On four arms of a spraying drone a twin nozzle hangs below the motor. A rod carries it; the liquid runs in a hose alongside.

- The rod's top stands 38 mm under the arm's axis, in a 14.2 mm socket, and is bonded. An M3 cross bolt, 14 mm under the top and square to the arm, secures it.
- The nozzle has a 14.2 mm socket, 16 mm deep, whose floor is 183 mm under the arm's axis. Its M3 cross bolt sits 8 mm above that floor.
- The arms point at 0°, 60°, 120° and 180°, but all nozzles must face along the line of flight. Seen from its arm, a nozzle's bolt therefore lies at 0°, 60° or 120°.
- The workshop wants a single spare that fits every arm.
- Nozzle mass about 60 g; crops may brush it.
- Fertiliser and pesticide. 480 a year.

The two sockets settle the outside and the length: 14 mm and 183 - 38 = 145 mm. Drawn 6061-T6 tube with a 1.5 mm wall is light and needs only sawing and drilling. Anodising protects it from the spray.

What is left to decide is how one rod serves four headings. I drill three cross holes at the same height, 8 mm above the lower end, at 0°, 60° and 120°. The fitter picks the one that sets the nozzle along the line of flight, and the bolt then holds it there.

Six openings of 3.1 mm take 6 x 3.1 x 1.5 = 28 mm² out of 59 mm² of section. That is acceptable, because they lie inside the nozzle's socket and carry little more than its 60 g and the brush of the crop. One further cross hole, 14 mm under the top, takes the upper bolt.

The model, in OpenSCAD:

```openscad
// Drop rod. The origin is the middle of its top end, 38 mm under the arm's axis; X points outward along the arm, Z up.

$fn = 96;

ARM_STEP = 60;
PEG_PLAY = 0.1;
ROD_D = 14;
ROD_WALL = 1.5;
ROD_L = 145;
ROD_BOLT_ZS = [-14, 8 - ROD_L];
ROD_INDEX = [0, ARM_STEP, 2 * ARM_STEP];  // a cross hole for each, so that one rod fits every arm
eps = 0.01;

// Cross hole through both walls at height z, turned from the X axis.
module cross_hole(z, turn) {
    translate([0, 0, z])
        rotate([0, 90, turn])
            cylinder(d = 3 + PEG_PLAY, h = 2 * ROD_D, center = true);
}

difference() {
    translate([0, 0, -ROD_L])
        cylinder(d = ROD_D, h = ROD_L);
    translate([0, 0, -ROD_L - eps])
        cylinder(d = ROD_D - 2 * ROD_WALL, h = ROD_L + 2 * eps);
    cross_hole(ROD_BOLT_ZS[0], 90);
    for (turn = ROD_INDEX)
        cross_hole(ROD_BOLT_ZS[1], turn);
}
```
